A drone's 2 kg battery hangs below its deck in an open cage. This part closes the cage at front and back: 2,000 a year.

Datum: the deck's underside on the centre line, at the cage's end plane; x points in toward the battery.

- Two M3 nuts in the deck at x = -9.5, y = ±44.
- The cage's floor lies 137 mm below. Two 2.9 mm screws come up through it at x = 18, y = ±54, into a plastic base that stands on this part.
- That base starts at x = 3.5 and is 40 mm high; the battery stands on it.
- The cage's sides are 144 mm apart inside, with 1.5 mm bend radii at the floor.
- At the front, a cable tie must pass round something on the centre line, about 20 mm below the deck.
- It helps to carry 20 N, plus landing shocks, in spray. Air should reach the battery.

Two level fixings at different heights, joined by a wall, make a Z. I cut it from 1.5 mm 5052-H32 by laser and fold it twice. This alloy bends at a 1.5 mm inside radius and resists the spray.

The upper flange turns outward, so its screws can be reached from below beside the cage. The lower one turns inward and is clamped between floor and plastic base by the base's own screws, so it needs no fixings of its own.

The part is 136 mm wide. That leaves 4 mm to each side wall and keeps it off the bend radii at the floor.

Three rows of windows with slanting bars let air reach the battery and save weight. The wall stays closed lower down, where the base stands behind it. An 8 mm upright bar on the centre line divides the windows, and the cable tie goes round it. Both ends are the same piece, turned round.

The part in CadQuery (millimetres):

```python
"""Cage end. Front and back of the cage. The deck's underside is at z = 242.5, not at 0; x and y start from the brief's datum."""

import cadquery as cq

SIDES = (-1, 1)
CLEAR3 = 3.4


def pairs(*spots):
    """Each spot on the left and on the right."""
    return [(x, s * y) for x, y in spots for s in SIDES]


ARM_Z = 266
FRAME_H = 47
BELLY = ARM_Z - FRAME_H / 2
BATTERY_Z = 147
CAGE_Z = 104
CAGE_HALF = 73.5
CAGE_T = 1.5
CAGE_FLANGE = 15
CAGE_HOLE = 11
CAGE_ROWS, CAGE_ROW_H = (114, 149, 181, 212), 24
END_SCREW_Y = 44
BASE_SCREW_IN = 18
BASE_SCREW_Y = 54

END_HALF = CAGE_HALF - 2 * CAGE_T - 2.5
END_FOOT = CAGE_Z + CAGE_T
BEND_IN, BEND_OUT = CAGE_T, 2 * CAGE_T


def lattice(u0, u1):
    """Rows of two windows with a slanted bar between them."""
    middle = (u0 + u1) / 2
    windows = []
    for z in CAGE_ROWS:
        top = min(z + CAGE_ROW_H, BELLY - 9)
        windows.append([(u0, z), (middle + 1, z), (middle - 13, top), (u0, top)])
        windows.append([(middle + 11, z), (u1, z), (u1, top), (middle - 3, top)])
    return windows


end = (
    cq.Workplane("XZ")
    .workplane(offset=-END_HALF)
    .moveTo(CAGE_T - CAGE_FLANGE, BELLY)
    .lineTo(CAGE_T - BEND_OUT, BELLY)
    .tangentArcPoint((BEND_OUT, -BEND_OUT))
    .lineTo(CAGE_T, END_FOOT + CAGE_T + BEND_IN)
    .tangentArcPoint((BEND_IN, -BEND_IN))
    .lineTo(BASE_SCREW_IN + 5, END_FOOT + CAGE_T)
    .lineTo(BASE_SCREW_IN + 5, END_FOOT)
    .lineTo(BEND_OUT, END_FOOT)
    .tangentArcPoint((-BEND_OUT, BEND_OUT))
    .lineTo(0, BELLY - CAGE_T - BEND_IN)
    .tangentArcPoint((-BEND_IN, BEND_IN))
    .lineTo(CAGE_T - CAGE_FLANGE, BELLY - CAGE_T)
    .close()
    .extrude(2 * END_HALF)
)

for window in lattice(-END_HALF + 7, -4) + lattice(4, END_HALF - 7):
    if window[0][1] > BATTERY_Z:
        end = end.cut(
            cq.Workplane("YZ")
            .workplane(offset=-3)
            .polyline(window)
            .close()
            .extrude(6)
            .edges("|X")
            .fillet(2)
        )

end = (
    end.copyWorkplane(cq.Workplane("XY", origin=(0, 0, BELLY)))
    .pushPoints(pairs((CAGE_T - CAGE_HOLE, END_SCREW_Y), (BASE_SCREW_IN, BASE_SCREW_Y)))
    .hole(CLEAR3)
)

result = end
```
